Fitters change a conveyor motor between 400 V star and 230 V delta by moving three brass links, 9 mm wide with eyes 18 mm apart, and this board insulates and holds the six studs on which they sit. The studs are M4 hexagon screws, 7 mm across flats with a 2.8 mm head, put in from below, and must not turn when their nuts are tightened; the board stands on two earthed metal posts with M4 threads, 18 mm apart, and its screws have 7 mm heads, 4 mm high; the motor's leads come up 42 mm from its centre, in a closed box that gets warm. 5,000 boards are needed a year.

The same links have to fit both connections, so the studs stand in two rows of three with 18 mm pitch both ways. Links along one row give star, and links from row to row give delta, with 9 mm of air between neighbours.

The fixing screws sit midway between four studs, where no link passes over them in either pattern. Their heads are sunk 2 mm below the top.

Each stud's head lies in a hexagonal pocket, 7.2 mm across flats, which stops it from turning. The pocket is 7 mm deep, so the live head stays 4.2 mm above the underside and away from the earthed posts. A 4 mm web above takes the clamping force.

The board is 56 x 34 x 11 mm, compression moulded in BMC. This thermoset insulates and does not creep under the nuts in the warmth, as a thermoplastic would. Pockets and sides have 1 degree of draft.

The model, in CadQuery:

```python
"""Terminal board."""

import math
import cadquery as cq

DRAFT = 1
CLEAR = {2.5: 2.9, 4: 4.5, 5: 5.5, 6: 6.6, 12: 13.5}
WASHER = (4.3, 9, 0.8)  # bore, outer, width
HEXAGON = {4: (7, 2.8, 3.2), 5: (8, 3.5, 4.7), 6: (10, 4, 5.2), 12: (18, 7.5, 10.8)}  # across flats, head, nut
BOARD_SIZE = (56, 34)
BOARD_H = 11
BOARD_WEB = 4
TERMINAL_PITCH = 18
BOARD_SCREWS = [(-TERMINAL_PITCH / 2, 0), (TERMINAL_PITCH / 2, 0)]
TERMINALS = {name: ((k % 3 - 1) * TERMINAL_PITCH, (k // 3 - 0.5) * TERMINAL_PITCH) for k, name in enumerate(["U1", "V1", "W1", "W2", "U2", "V2"])}

board = (
    cq.Workplane("XY")
    .placeSketch(cq.Sketch().rect(*BOARD_SIZE).vertices().fillet(4))
    .extrude(BOARD_H, taper=DRAFT)
)

# pockets that keep the studs from turning
pocket_depth = BOARD_H - BOARD_WEB
pocket_mouth = HEXAGON[4][0] + 0.2 + 2 * pocket_depth * math.tan(math.radians(DRAFT))  # across flats
pockets = (
    cq.Workplane("XY")
    .pushPoints(list(TERMINALS.values()))
    .polygon(6, pocket_mouth / math.cos(math.radians(30)))
    .extrude(pocket_depth, taper=DRAFT)
)

holes = (
    cq.Workplane("XY")
    .pushPoints([*BOARD_SCREWS, *TERMINALS.values()])
    .eachpoint(cq.Solid.makeCone(WASHER[0] / 2, CLEAR[4] / 2 + 0.1, BOARD_H))
)

head_depth = BOARD_H - BOARD_WEB - 1
heads = (
    cq.Workplane("XY", origin=(0, 0, BOARD_H - head_depth))
    .pushPoints(BOARD_SCREWS)
    .eachpoint(cq.Solid.makeCone(3.9, 4.1, head_depth))
)

result = board.cut(pockets).cut(holes).cut(heads)
```
